On the front of a spraying drone, a camera module with two lamps needs a housing that holds it and keeps off rain and pesticide mist. Taking the lens axis and the drone's vertical front wall as datum, the module's board is 87 x 20 mm with its front face 22 mm ahead of the wall and 3.2 mm holes 18 mm either side; the lens barrel is 13 mm across and reaches 41 mm ahead, and the 17 mm lamps sit 34 mm either side and reach about 35 mm. The wall ends 4 mm above the axis, under a cover that must still lift off, and offers two 3.4 mm holes 20 mm below the axis and 22 mm either side, plus a lead hole 4 mm below it; water that gets behind the housing must run out, and we build 1,000 a year. A 3 mm rubber plate, 93 x 23 mm with a hole for the lead, closes the housing's back and is sealed in 1.3 mm ahead of the wall.

The module fixes the inside, so I draw a box open at the back, 98 x 28 mm and 35 mm deep, with 2.5 mm walls. It is moulded in PA6-GF30. All sides taper 2°, so a plain two-plate mould releases it. The box rises 10 mm above the end of the wall, so the wall can't close its back; the rubber plate does, with sealant round its edge.

The top is plain. A solid pad on its middle, 2 mm high and about 40 mm wide, would make the wall 4.5 mm thick there instead of 2.5 mm. That invites sink marks and voids and slows the cooling, and nothing needs the pad, so I leave it off.

The cover above has to lift off, so nothing can be screwed there. A 2.5 mm tab hangs below the box instead and carries both screw holes. Two grooves, 4 mm wide and 1 mm deep, cross the back of the tab and let trapped water out.

Two 6 mm posts reach back from the front wall to the board, with 2.35 mm pilot holes for 2.9 mm tapping screws. The lens passes through a 13.2 mm hole in a raised collar that stands 5 mm proud of the front and supports the long barrel. The lamps have 17.2 mm holes, and the 0.1 mm gap all round takes sealant. The front face is sunk 0.6 mm round lens and lamps.

The model, in FreeCAD:

```python
"""Nose housing. Its open back lies on z = 0, and it looks along +z."""

import math
import FreeCAD as App
import Part
from FreeCAD import Vector

DRAFT = 1
RIB_DRAFT = 0.6
M3_CLEAR = 3.4
NOSE_Z, NOSE_SCREWS = 23, ((22, 3), (-22, 3))
NOSE_W, NOSE_H, NOSE_DEPTH, NOSE_WALL, NOSE_TAB = 98, 28, 35, 2.5, 2.5
NOSE_DRAINS = (-10, 10)
LAMP_X, LAMP_D, CAMERA_D, BEZEL_DEPTH = 34, 17, 13, 0.6
CAMERA_BOARD_Z, CAMERA_SCREWS = 22, ((18, 0), (-18, 0))
BOTH = (1, -1)


def tan(angle):
    return math.tan(math.radians(angle))


def fours(x, y):
    return -x, x, -y, y


def outline(x0, x1, y0, y1, z, r=0):
    if not r:
        points = [Vector(x0, y0, z), Vector(x1, y0, z), Vector(x1, y1, z), Vector(x0, y1, z)]
        return Part.makePolygon(points + points[:1])
    corners = [(x1 - r, y0 + r, 270), (x1 - r, y1 - r, 0), (x0 + r, y1 - r, 90), (x0 + r, y0 + r, 180)]
    arcs = [Part.makeCircle(r, Vector(x, y, z), Vector(0, 0, 1), a, a + 90) for x, y, a in corners]
    edges = []
    for arc, following in zip(arcs, arcs[1:] + arcs[:1]):
        start = arc.valueAt(arc.LastParameter)
        end = following.valueAt(following.FirstParameter)
        edges += [arc, Part.makeLine(start, end)]
    return Part.Wire(edges)


def prism(rect, z, height, draft, r=0):
    """Extrudes a rectangle from z by the height; it narrows as it goes."""
    x0, x1, y0, y1 = rect
    wires = []
    for h in sorted((0, height)):
        lean = abs(h) * tan(draft)
        wires.append(outline(x0 + lean, x1 - lean, y0 + lean, y1 - lean, z + h, r and r - lean))
    return Part.makeLoft(wires, True, True)


def round_top(shape, z, r):
    return shape.makeFillet(r, [e for e in shape.Edges if e.CenterOfMass.z > z - 0.01])


def peg(d, height, x, y, z, draft):
    """A round boss from the point, up or down; it narrows as it goes."""
    axis = Vector(0, 0, math.copysign(1, height))
    return Part.makeCone(d / 2, d / 2 - abs(height) * tan(draft), abs(height), Vector(x, y, z), axis)


def hole(d, height, x, y, z, draft):
    """A round hole from the point; with draft it widens as it goes."""
    return peg(d, height, x, y, z, -draft)


room = prism(fours(NOSE_W / 2 - NOSE_WALL, NOSE_H / 2 - NOSE_WALL), 0, NOSE_DEPTH - NOSE_WALL, draft=2, r=11 - NOSE_WALL)
room = round_top(room, NOSE_DEPTH - NOSE_WALL, 1.5)

nose = prism(fours(NOSE_W / 2, NOSE_H / 2), 0, NOSE_DEPTH, draft=2, r=11)
nose = round_top(nose, NOSE_DEPTH, 2)
nose = nose.cut(prism(fours(LAMP_X + 10, 9.9), NOSE_DEPTH, -BEZEL_DEPTH, draft=20, r=9.5))
nose = nose.fuse(prism((-30, 30, -26, -9), 0, NOSE_TAB, draft=2, r=4)).removeSplitter()
nose = nose.fuse(peg(CAMERA_D + 5, 5 + BEZEL_DEPTH, 0, 0, NOSE_DEPTH - BEZEL_DEPTH, draft=5)).removeSplitter()
nose = nose.cut(room)
for x, y in CAMERA_SCREWS:
    nose = nose.fuse(peg(6, CAMERA_BOARD_Z + NOSE_WALL - NOSE_DEPTH, x, y, NOSE_DEPTH - NOSE_WALL, draft=DRAFT))
nose = nose.removeSplitter()
for x, y in CAMERA_SCREWS:
    nose = nose.cut(hole(2.35, 10, x, y, CAMERA_BOARD_Z, draft=-RIB_DRAFT))
for s in BOTH:
    nose = nose.cut(hole(LAMP_D + 0.2, -NOSE_WALL, s * LAMP_X, 0, NOSE_DEPTH, draft=DRAFT))
nose = nose.cut(hole(CAMERA_D + 0.2, -8, 0, 0, NOSE_DEPTH + 5, draft=DRAFT))
for x, z in NOSE_SCREWS:
    nose = nose.cut(Part.makeCylinder(M3_CLEAR / 2, NOSE_TAB, Vector(x, z - NOSE_Z, 0)))
for x in NOSE_DRAINS:
    nose = nose.cut(prism((x - 2, x + 2, -27, -9), 0, 1, draft=20))

result = nose.removeSplitter()
Part.show(result)
```
